- Middle step of a toy's spring motor: it speeds the turn up 2.2 times from the first gear and drives the axle's pinion.
- Heights are in mm from the partition's gear-side face.
- Driven by a 22-tooth wheel, module 0.5, shifted −0.3, at 7.95 centre distance; its teeth lie at 3.7 to 7.5. Under them the same gear has a ring 11.4 across, from 0.15 to 3.7, which the pinion's teeth must stay above.
- Drives a 10-tooth pinion, module 0.4, shifted +0.3, at 6.4; its teeth lie at 7.5 to 11.2. A larger wheel on that axle starts at 11.2.
- Bearings: a 1.5 hole through the 1.2 thick partition, and a 1.5 hole in the case from 13.2 to 15.8.
- It has to stand in the case on its own while the partition is lowered over it.
- Worst torque 45 N mm, wheels held; about 110 rpm running, greased.
- 50,000 a year.

Both centre distances settle the teeth: 10 at module 0.5 for the pinion and 22 at module 0.4 for the wheel. The pinion is shifted out by 0.3, which thickens its feet. At 45 N mm its teeth carry 45/2.5 = 18 N and the wheel's 45/4.4 = 10 N, so the pinion is 3.8 mm wide and the wheel 2.5. The pinion begins at 4.3 mm, 0.6 mm clear of the first gear's ring, so 3.2 mm of its width meshes and carries the 18 N.

The wheel lies at 8.1 to 10.6 mm, which keeps 0.6 mm from the faces that pass on either side.

Gear and pivots are one PA6 moulding, so there is no steel pin to buy or press. The nylon is tough enough for the shock of a hard twist. The arbor is 2.4 mm thick with 1.4 mm pivots. The one for the case is 2.6 mm long, so the gear stands on it. The other ends in a point 0.6 mm across, which finds the partition's hole.

The model, in build123d:

```python
"""Intermediate gear."""

import math
from itertools import accumulate
from build123d import *

def sin(degrees):
    return math.sin(math.radians(degrees))


def cos(degrees):
    return math.cos(math.radians(degrees))


def tan(degrees):
    return math.tan(math.radians(degrees))


def polar(radius, degrees, centre=(0, 0)):
    return (centre[0] + radius * cos(degrees), centre[1] + radius * sin(degrees))


DRAFT = 0.6
FIT = 0.1
FOOT_R = 0.4
GEAR_ROOM = 13.2
FLOAT, LEAD = 0.15, 0.3  # at each end of an arbor; lead-in
PIVOT_D, ARBOR_D = 1.4, 2.4
FOOT_L, PIVOT_L, POINT_L, POINT_D = 2.6, 1.15, 0.7, 0.6  # an arbor stands upright on its long pivot while the other's point finds the partition
FIRST_MODULE, MODULE, PRESSURE_ANGLE, SHIFT, BACKLASH, ROOT_R = 0.5, 0.4, 20, 0.3, 0.06, 0.12
MIDDLE_TEETH = 22
PINION_TEETH = 10
FIRST_FROM = 3.7
FIRST_W = 3.8
MIDDLE_W = 2.5
SIDE_GAP = 0.6
PLANES = list(accumulate((FIRST_W + SIDE_GAP, MIDDLE_W + SIDE_GAP), initial=FIRST_FROM))  # where the first, the intermediate and the axle's wheel begin


def half_section(*points):
    """Half the section of a round piece, as (radius, z), to revolve about Z."""
    with BuildSketch(Plane.XZ) as section:
        with BuildLine():
            Polyline(*points, close=True)
        make_face()
    return section.sketch


def teeth_outline(teeth, z, module=MODULE):
    """Involute teeth, the first on +X. A pinion is shifted out and its wheel as far in; under the base circle a pinion's flanks are radial, a wheel's parallel."""
    pinion = teeth == PINION_TEETH
    shift, pitch_r = SHIFT if pinion else -SHIFT, module * teeth / 2
    base_r, root_r, tip_r = pitch_r * cos(PRESSURE_ANGLE), pitch_r + module * (shift - 1.25), pitch_r + module * (shift + 1)

    def involute(r):
        return math.sqrt((r / base_r) ** 2 - 1) - math.acos(base_r / r)

    half = (module * (math.pi / 2 + 2 * shift * tan(PRESSURE_ANGLE)) - BACKLASH / 2) / (2 * pitch_r) + involute(pitch_r)
    flank = [(r, math.degrees(half - involute(r))) for r in (base_r + (tip_r - base_r) * (k / 4) ** 1.5 for k in range(5))]
    foot, pitch = flank[0][1] * (1 if pinion else base_r / (root_r + ROOT_R)), 360 / teeth
    heel = foot + math.degrees(ROOT_R / root_r)
    with BuildSketch(Plane.XY.offset(z)) as outline:
        with BuildLine():
            for at in (k * pitch for k in range(teeth)):
                for side in (-1, 1):
                    RadiusArc(polar(root_r, at + side * heel), polar(root_r + ROOT_R, at + side * foot), side * -ROOT_R)
                    Line(polar(root_r + ROOT_R, at + side * foot), polar(base_r, at + side * flank[0][1]))
                    Spline([polar(r, at + side * a) for r, a in flank])
                Line(polar(tip_r, at - flank[-1][1]), polar(tip_r, at + flank[-1][1]))
                Line(polar(root_r, at + heel), polar(root_r, at + pitch - heel))
        make_face()
    return outline.sketch


def feet(part, z):
    """The edges where walls, ribs and bosses rise from the flat face at that height."""
    flat = part.faces().filter_by(Plane.XY).filter_by_position(Axis.Z, z - FIT / 10, z + FIT / 10)[0]
    rim, way = set(flat.edges()), flat.normal_at().Z
    rising = [face for face in part.faces() if face.geom_type != GeomType.TORUS and (face.center().Z - z) * way > FIT]
    return [edge for face in rising for edge in face.edges() if edge in rim]


def arbor_section(wide_from, wide_to):
    """An arbor with a pointed pivot for the partition and a long one for the case; it is thickest where its wheel or weight sits."""
    a, b, r, pivot = FLOAT, GEAR_ROOM - FLOAT, ARBOR_D / 2, PIVOT_D / 2
    point = a - PIVOT_L - POINT_L
    return half_section((0, point), (POINT_D / 2, point), (pivot, a - PIVOT_L), (pivot, a), (r, a), (r + (wide_from - a) * tan(DRAFT), wide_from),
                        (r + (b - wide_to) * tan(DRAFT), wide_to), (r, b), (pivot, b), (pivot, b + FOOT_L - LEAD), (pivot - LEAD / 2, b + FOOT_L), (0, b + FOOT_L))


pinion, wheel = FIRST_FROM + SIDE_GAP, PLANES[1]
with BuildPart() as gear:
    revolve(arbor_section(pinion, wheel + MIDDLE_W), Axis.Z)
    extrude(teeth_outline(PINION_TEETH, pinion, FIRST_MODULE), wheel - pinion, dir=(0, 0, 1))
    extrude(teeth_outline(MIDDLE_TEETH, wheel), MIDDLE_W, dir=(0, 0, 1))
    fillet(feet(gear.part, wheel + MIDDLE_W), FOOT_R)

result = gear.part
```
